A filler cap dropped in a field is soon lost, so a strap ties it to the tank's neck. This part anchors the strap.

- Neck: a plain land 96 mm in diameter and 2 mm high, on top of a flange 106 mm across. The thread above the land is also 96 mm across, and the part has to pass over it.
- Cap: its grips sweep a radius of 52.4 mm, and its lower edge stops 2.6 mm above the land.
- The strap's end needs a 4 mm hole, clear of the turning cap.
- The load is only the hanging cap and a careless tug.
- Crop chemicals, sunlight, rinsing.

It has to pass over a thread as wide as its seat and then stay put, so it should stretch. That makes it a rubber ring, and a flat one can be die-cut from 2 mm sheet, exactly the height of the land. EPDM stands sun and water-based chemicals.

The hole is cut at 80 mm for a 96 mm land, which stretches it by 20%. A hole of 95.2 mm, with under 1% of stretch, is easy to pull over the thread by hand, but such a ring comes off as easily. In rubber of about 4 MPa its section of 5.4 by 2 mm is stretched with only 0.36 N, which presses on the land with 2π times as much, 2.3 N in all. At a friction of 0.5, little over 1 N lifts it off while the cap is unscrewed, and a careless tug is well above that. With the 80 mm hole the section is 5.5 by 2 mm and stretched by 18% on average. It pulls with 8 N and presses with 50 N, so the ring holds against some 25 N and still goes on by hand. The outside is cut at 91 mm and comes out to about 106 mm on the land. That matches the flange, so the ring lies supported over its whole stretched width of 5 mm; it thins to about 1.8 mm, within the height of the land.

A rounded tab is cut to reach 56.5 mm from the axis, with its 4 mm hole at 50.5 mm. On the neck the tip comes out to about 64 mm and the hole to about 58 mm, which leaves some 3.6 mm between the hole's edge and the cap's grips. Where the tab meets the ring the corners have a 2 mm radius, so that a tug doesn't start a tear.

The model, in FreeCAD:

```python
"""Tether ring."""

import math

import FreeCAD as App
import Part
from FreeCAD import Vector

RUBBER_GRIP = 8  # the neck's land stretches the hole by 20%
FILLER_D = 96
RING_R = 45.5  # as cut; comes out to 53 on the land
SEAL_T = 2

TAB_R = 6
FILLET_R = 2
tab_y = RING_R + 5  # centre of the tab's round end

# Fillet between the ring and the tab's right side
fillet_x = TAB_R + FILLET_R
fillet_y = math.sqrt((RING_R + FILLET_R) ** 2 - fillet_x ** 2)
centre = Vector(fillet_x, fillet_y, 0)
on_tab = Vector(TAB_R, fillet_y, 0)
on_ring = centre * (RING_R / (RING_R + FILLET_R))
towards_corner = (on_tab - centre) + (on_ring - centre)
middle = centre + towards_corner * (FILLET_R / towards_corner.Length)


def left(p):
    return Vector(-p.x, p.y, p.z)


tab_end = Vector(TAB_R, tab_y, 0)
plan = Part.Wire([
    Part.Arc(on_ring, Vector(0, -RING_R, 0), left(on_ring)).toShape(),
    Part.Arc(left(on_ring), left(middle), left(on_tab)).toShape(),
    Part.LineSegment(left(on_tab), left(tab_end)).toShape(),
    Part.Arc(left(tab_end), Vector(0, tab_y + TAB_R, 0), tab_end).toShape(),
    Part.LineSegment(tab_end, on_tab).toShape(),
    Part.Arc(on_tab, middle, on_ring).toShape(),
])
ring = Part.Face(plan).extrude(Vector(0, 0, SEAL_T))

ring = ring.cut(Part.makeCylinder(FILLER_D / 2 - RUBBER_GRIP, SEAL_T + 2, Vector(0, 0, -1)))
ring = ring.cut(Part.makeCylinder(2, SEAL_T + 2, Vector(0, tab_y, -1)))

result = ring
Part.show(result)
```
